The wire reel of a welding robot rides on its turning column, behind the motor. One piece carries the reel's hub and the guide through which the wire leaves.

Axes: x forward and z up from the robot's foot, y sideways from the turning axis.

- Column: vertical pad at y = 146, M8 threads at x = ±46, z = 236 and 284.
- A grease plug with a 17 mm collar, at x = 0, z = 280 on the same pad, must stay within reach.
- Hub: axis along y at x = −218, z = 322; three M6 screws from behind, on an 84 mm circle, one at the top.
- Drum round the reel: radius 163, from the hub's seat outward.
- Wire guide: upright in a 16 mm hole at x = −329, y = 214, seated at z = 506.
- Full reel 150 N and drum 40 N, centred 72 mm in front of the pad. Allow three times for jolts.
- 600 a year, in an open workshop.

Pad and hub seat can share one plane, so a flat plate carries the reel, and one bend at its top gives the guide a level seat. It is 6 mm S235, laser cut, bent and powder coated; 600 a year wouldn't repay a casting pattern for so plain a shape.

From the pad the plate runs back as a strip 80 mm high, then rises diagonally past the hub. The reel hangs 69 mm off the plate's middle and twists the strip with 190 N × 69 mm = 13 N m. That is 3 × 13,100 / (80 × 6²) = 14 MPa of shear, and 41 MPa at three times the load.

Jolts come sideways too, as the column starts and stops, and bend the plate where it is thin. At three times the load, 570 N from reel and drum acts 165 mm behind the heads of the pad's screws, and 66 N from the plate's own 22 N acts 198 mm behind them: 6 × (94,000 + 13,000) / (80 × 6²) = 223 MPa. The same pushes, 62 and 109 mm above the strip's middle, and the reel's weight twist it with 44 + 14 = 58 MPa. Together that is √(223² + 3 × 58²) = 245 MPa, over the 235 MPa at which S235 yields. So the plate as drawn misses the allowance for jolts. It must be cut from S355MC instead, which yields at 355 MPa and takes the same bend.

The bent flange is 96 mm wide and reaches 86 mm from the pad. Its underside at z = 500 stays above the drum's top at z = 485. The inner bend radius equals the thickness. A 22 mm hole leaves the grease plug free, so the bracket needn't come off for greasing.

The model, in build123d:

```python
"""Spool bracket."""

import math
from typing import NamedTuple
from build123d import *

PX = (1, 0, 0)
PY = (0, 1, 0)
NZ = (0, 0, -1)
CLEAR = {3: 3.4, 4: 4.5, 5: 5.5, 6: 6.6, 8: 9, 10: 11, 12: 13.5, 16: 18}  # ISO 273, medium, but for M16, which has 17.5 there
UP = (Align.CENTER, Align.CENTER, Align.MIN)


def side(y):
    """The plane at y, with sketch coordinates x and z."""
    return Plane.XZ.offset(-y)


def across(x):
    """The plane at x, with sketch coordinates y and z."""
    return Plane.YZ.offset(x)


def on(point, out, along=None):
    """A place at point whose z axis points along out."""
    out = Vector(out)
    return Plane(origin=point, z_dir=out, x_dir=along or (PY if abs(out.X) > 0.99 else Vector(PY).cross(out) if abs(out.Y) < 0.01 else PX)).location


def polar(r, degrees, centre=(0, 0)):
    return centre[0] + r * math.cos(math.radians(degrees)), centre[1] + r * math.sin(math.radians(degrees))


def circle_of(count, diameter, start=0.0, centre=(0, 0)):
    return [polar(diameter / 2, start + 360 * k / count, centre) for k in range(count)]


def moved_by(corners, du, dv):
    return [(c[0] + du, c[1] + dv, *c[2:]) for c in corners]


def bends(corners):
    """For each corner (u, v, radius): the unit ways in and out, and its radius."""
    points = [Vector(c[0], c[1]) for c in corners]
    return [(p, (p - points[k - 1]).normalized(), (points[(k + 1) % len(points)] - p).normalized(), c[2] if len(c) > 2 else 0) for k, (p, c) in enumerate(zip(points, corners))]


def path(corners):
    """The closed run round the corners, as lines (a, b) and arcs (a, middle, b, radius; negative clockwise)."""
    marks = []
    for p, way_in, way_out, r in bends(corners):
        turn = math.atan2(way_in.cross(way_out).Z, way_in.dot(way_out))
        leg = r * math.tan(abs(turn) / 2)
        middle = p + (way_out - way_in).normalized() * r * (1 / math.cos(turn / 2) - 1) if leg > 1e-6 else None
        marks.append((p - way_in * leg, middle, p + way_out * leg, math.copysign(r, turn)))
    run = []
    for (a, middle, b, r), following in zip(marks, marks[1:] + marks[:1]):
        if middle is not None:
            run.append((a, middle, b, r))
        if (following[0] - b).length > 1e-5:
            run.append((b, following[0]))
    return run


def outline(corners):
    """A sketch face through corners (u, v) or (u, v, radius)."""
    return Face(Wire([Edge.make_line(*s) if len(s) == 2 else Edge.make_three_point_arc(*s[:3]) for s in path(corners)]))


def rod(point, out, d, length, mode=Mode.ADD):
    """A cylinder from point along out, in the part being built."""
    with Locations(on(point, out)):
        Cylinder(d / 2, length, align=UP, mode=mode)


MOTOR_PAD = (-64, 64, 25, 146)
SPOOL_SCREWS = [(x, z) for x in (-46, 46) for z in (236, 284)]
J1_VENT = (0, MOTOR_PAD[3], 280)  # the grease plug on the pad


class Blank(NamedTuple):
    corners: list
    thick: float
    holes: list = ()
    windows: list = ()


def holes(spots, d):
    return [(u, v, d) for u, v in spots]


def flat_piece(blank, plane=Plane.XY):
    """Adds the blank to the part being built, from plane upward."""
    extrude(plane * outline(blank.corners), blank.thick, dir=plane.z_dir)
    cuts = [outline(w) for w in blank.windows] + [Face(Wire.make_circle(d / 2, Plane((u, v, 0)))) for u, v, d in blank.holes]
    if cuts:
        extrude([plane * c for c in cuts], blank.thick, dir=plane.z_dir, mode=Mode.SUBTRACT)


def strip(points, thick):
    """The section of a bent strip: points (u, v, inner radius) run along one face, and the metal lies to their left."""
    ways = [(Vector(b[0], b[1]) - Vector(a[0], a[1])).normalized() for a, b in zip(points, points[1:])]
    near, far = [], []
    for p, way_in, way_out in zip(points, ways[:1] + ways, ways + ways[-1:]):
        q = Vector(p[0], p[1]) + Vector(-way_in.Y - way_out.Y, way_in.X + way_out.X) * (thick / (1 + way_in.dot(way_out)))
        r, left = p[2] if len(p) > 2 else 0, way_in.cross(way_out).Z > 0
        near.append((p[0], p[1], r and r + thick * left))
        far.append((q.X, q.Y, r and r + thick * (not left)))
    return outline(near + far[::-1])


SPOOL = (-218, 322)
SPOOL_PLATE = 6
SPOOL_Y = MOTOR_PAD[3] + SPOOL_PLATE
GUIDE_X, GUIDE_Z, GUIDE_REACH, GUIDE_HOLE = (-377, -281), 506, 86, (-329, 68, 16)
HUB_CIRCLE = 84
HUB_SCREWS = circle_of(3, HUB_CIRCLE, 90)
SPOOL_ARM = [(GUIDE_X[0], GUIDE_Z - 2 * SPOOL_PLATE), (GUIDE_X[0], 400, 4), (-204, 220, 30), (62, 220, 8), (62, 300, 8), (-140, 300, 30), (GUIDE_X[1], 441, 4), (GUIDE_X[1], GUIDE_Z - 2 * SPOOL_PLATE)]
SPOOL_BLANK = Blank(SPOOL_ARM, SPOOL_PLATE, holes(SPOOL_SCREWS, CLEAR[8]) + holes(moved_by(HUB_SCREWS, *SPOOL), CLEAR[6]) + [(*J1_VENT[::2], 22)])

with BuildPart() as part:
    flat_piece(SPOOL_BLANK, side(SPOOL_Y))
    flange = [(MOTOR_PAD[3] + GUIDE_REACH, GUIDE_Z), (MOTOR_PAD[3], GUIDE_Z, SPOOL_PLATE), (MOTOR_PAD[3], GUIDE_Z - 3 * SPOOL_PLATE)]
    extrude(across(GUIDE_X[0]) * strip(flange, SPOOL_PLATE), GUIDE_X[1] - GUIDE_X[0], dir=PX)
    rod((GUIDE_HOLE[0], MOTOR_PAD[3] + GUIDE_HOLE[1], GUIDE_Z), NZ, GUIDE_HOLE[2], SPOOL_PLATE, Mode.SUBTRACT)  # takes the wire guide

result = part.part
```
